- Closes the open back of a machine column full of air valves and tubes, and comes off for service.
- Column: U-shaped, 150 mm wide outside, open to the rear. Heights are from its foot.
- Its side walls are straight up to 510 mm, then slope forward. They have M4 threads 8 mm from the rear edge, at 78 and 278 mm.
- Tubes inside come close to the rear edge, so nothing may reach in past it.
- Two 4 mm pedal tubes leave to the rear, 26 mm up and 45 mm to the near side of the middle. They must not chafe.
- No load but handling. Swarf and oily hands.
- 60 a year.

With no load to carry, 1.5 mm DC01 sheet is enough, laser-cut and folded twice into a shallow U. Folding round the column gives the long sheet two stiff edges and keeps swarf out at the sides.

The flanges lap 17 mm over the column's walls, which covers the threads 8 mm in. Four 4.5 mm holes take M4 screws. The back stands 1.5 mm clear of the column's rear edge, equal to the inside bend radius, so the wall's edge does not ride up on the bend. Across the column the cover is 151 mm wide inside. The column is 150 mm outside, and the paint on both adds about 0.3 mm, so a cover of 150 mm would jam. At 151 mm about 0.7 mm is left for the tolerance of the folds, and the screws draw the flanges in.

The cover starts 6 mm above the foot, clear of the weld there, and ends at 510 mm, where the walls begin to slope. An 18 mm hole for the pedal tubes has room for a rubber grommet, so the thin edge cannot cut them. Powder coating makes it easy to wipe.

The model, in build123d:

```python
"""Column cover, drawn in its place on the machine: z = 0 is the floor, 22 mm below the column's foot. The rear is toward -x, the near side toward -y."""

import math
from functools import cache
from build123d import *

X, Y, Z = Vector(1, 0, 0), Vector(0, 1, 0), Vector(0, 0, 1)
CUT = Mode.SUBTRACT
CLEAR = {3: 3.4, 4: 4.5, 5: 5.5, 6: 6.6, 8: 9}
SHEET = 1.5
BASE_TOP = 22
COLUMN_X = (-216, -101)
COLUMN_HALF = 75
COLUMN_SHOULDER = (-148, 532)  # where the slope of the side walls starts along x and ends in height
COVER_LAP, COVER_SCREWS = 17, [(-208, 100), (-208, 300)]
COVER_PLAY = 0.5  # on each side of the column, for paint and folding
REAR_HOLE = (-45, 48)


def outline(points):
    """A sketch through (u, v) or (u, v, corner radius)."""
    corners = []
    for before, here, after in zip(points[-1:] + points[:-1], points, points[1:] + points[:1]):
        p = Vector(*here[:2])
        if len(here) < 3:
            corners.append([p])
            continue
        u, v, r = (Vector(*before[:2]) - p).normalized(), (Vector(*after[:2]) - p).normalized(), here[2]
        half = math.radians(u.get_angle(v)) / 2
        corners.append([p + u * (r / math.tan(half)), p + (u + v).normalized() * (r / math.sin(half) - r), p + v * (r / math.tan(half))])
    with BuildSketch(mode=Mode.PRIVATE) as sketch:
        with BuildLine():
            for corner, following in zip(corners, corners[1:] + corners[:1]):
                if len(corner) == 3:
                    ThreePointArc(*corner)
                if (following[0] - corner[-1]).length > 1e-6:
                    Line(corner[-1], following[0])
        make_face()
    return sketch.sketch


def folded(points, t, r):
    """The section of a folded sheet: one face runs through the points, and the metal lies to their left."""
    line = [Vector(*p) for p in points]
    lefts = [Z.cross((b - a).normalized()) for a, b in zip(line, line[1:])]
    face, back = [points[0]], [tuple(line[0] + lefts[0] * t)[:2]]
    for p, a, b in zip(line[1:], lefts, lefts[1:]):
        inward = a.cross(b).Z > 0
        face.append((p.X, p.Y, r + t if inward else r))
        back.append((*tuple(p + (a + b) * (t / (1 + a.dot(b))))[:2], r if inward else r + t))
    return [*face, points[-1], tuple(line[-1] + lefts[-1] * t)[:2], *back[::-1]]


def plan(points, z0, z1, mode=Mode.ADD):
    extrude(Plane.XY.offset(z0) * outline(points), z1 - z0, dir=Z, mode=mode)


def spot(at, way):
    return Plane(origin=at, z_dir=way).location


def pegs(points, way, d, length, mode=Mode.ADD):
    with Locations([spot(p, way) for p in points]):
        Cylinder(d / 2, length, align=(Align.CENTER, Align.CENTER, Align.MIN), mode=mode)


def holes(points, way, d, depth):
    pegs(points, way, d, depth, CUT)


@cache
def make_column_cover():
    back, half = COLUMN_X[0] - SHEET, COLUMN_HALF + COVER_PLAY + SHEET
    with BuildPart() as cover:
        plan(folded([(back + SHEET + COVER_LAP, half), (back - SHEET, half), (back - SHEET, -half), (back + SHEET + COVER_LAP, -half)], SHEET, SHEET), BASE_TOP + 6, COLUMN_SHOULDER[1])
        holes([(x, -half, z) for x, z in COVER_SCREWS], Y, CLEAR[4], 2 * half)
        holes([(back, *REAR_HOLE)], -X, 18, SHEET)
    return cover.part


result = make_column_cover()
```
